When a transformer's terminal cover is opened, this part must connect two flat terminals and carry 6 A for as long as the cover stays open. Their tops lie in the datum plane and start 6 mm either side of the turning axis; at the closed position the part must clear both by at least 3 mm. A fork 10.9 mm across with a 4.4 mm slot turns it through 90 degrees, and a spring 6.6 mm across presses on its middle with 16.5 to 19.5 N. At each end of the turn it has to settle into a pair of recesses 9 mm from the axis, 3.1 mm wide at the top with 45 degree flanks, going in 0.8 mm. Walls leave a radius of 12.3 mm to turn in. Yearly need: 6,000.

Two contact points and one central spring make a bar that can rock, so both ends always share the force, at least 8 N each. It is stamped from 1.2 mm brass C260 and silver plated, with grease on the contacts.

The ends are 5.4 mm wide, which leaves 3.3 mm to each terminal when closed. The middle narrows to 4.2 mm to ride in the fork, and the shoulders beside it keep the bar centred. The waist's 5 mm² carries 6 A at 1.2 A/mm². Treated as a point load, 19.5 N bends it to 9.75 x 9 / 1.01 = 87 MPa, low for hard brass, so the bar stays stiff.

A dimple is embossed at each end, 9 mm from the axis, 1 mm high and 1.5 across at the tip. Its 45 degree flanks match the recesses. Sunk 0.8 mm, it still holds the bar 0.2 mm clear of the surface.

The part in CadQuery (millimetres):

```python
"""Bridge. A stiff bar along y, with its underside at z = 0; its waist rides in the pivot's fork."""

import cadquery as cq

BRIDGE_T = 1.2
BRIDGE_W = 5.4
BRIDGE_WAIST = 4.2
WAIST_END = 5.2
BRIDGE_R = 0.25
TRACK_R = 9
DIMPLE_D = 1.5
DIMPLE_H = 1

bridge = (
    cq.Workplane("XY")
    .slot2D(2 * TRACK_R + BRIDGE_W, BRIDGE_W, 90)
    .extrude(BRIDGE_T)
)
waist_cut = (
    cq.Workplane("XY")
    .rarray(BRIDGE_W, 1, 2, 1)
    .rect(BRIDGE_W - BRIDGE_WAIST, 2 * WAIST_END)
    .extrude(BRIDGE_T)
)
bridge = (
    bridge.cut(waist_cut)
    .edges("|Z")
    .edges(cq.selectors.BoxSelector((-BRIDGE_W, -TRACK_R + 1, -1), (BRIDGE_W, TRACK_R - 1, BRIDGE_T + 1)))
    .fillet(BRIDGE_R)
)

# contact dimples
cone = cq.Solid.makeCone(DIMPLE_D / 2, DIMPLE_D / 2 + DIMPLE_H, DIMPLE_H)
dimples = (
    cq.Workplane("XY", origin=(0, 0, -DIMPLE_H))
    .rarray(1, 2 * TRACK_R, 1, 2)
    .eachpoint(lambda loc: cone.moved(loc), True)
)
bridge = bridge.union(dimples).cut(dimples.translate((0, 0, BRIDGE_T)))

result = bridge
```
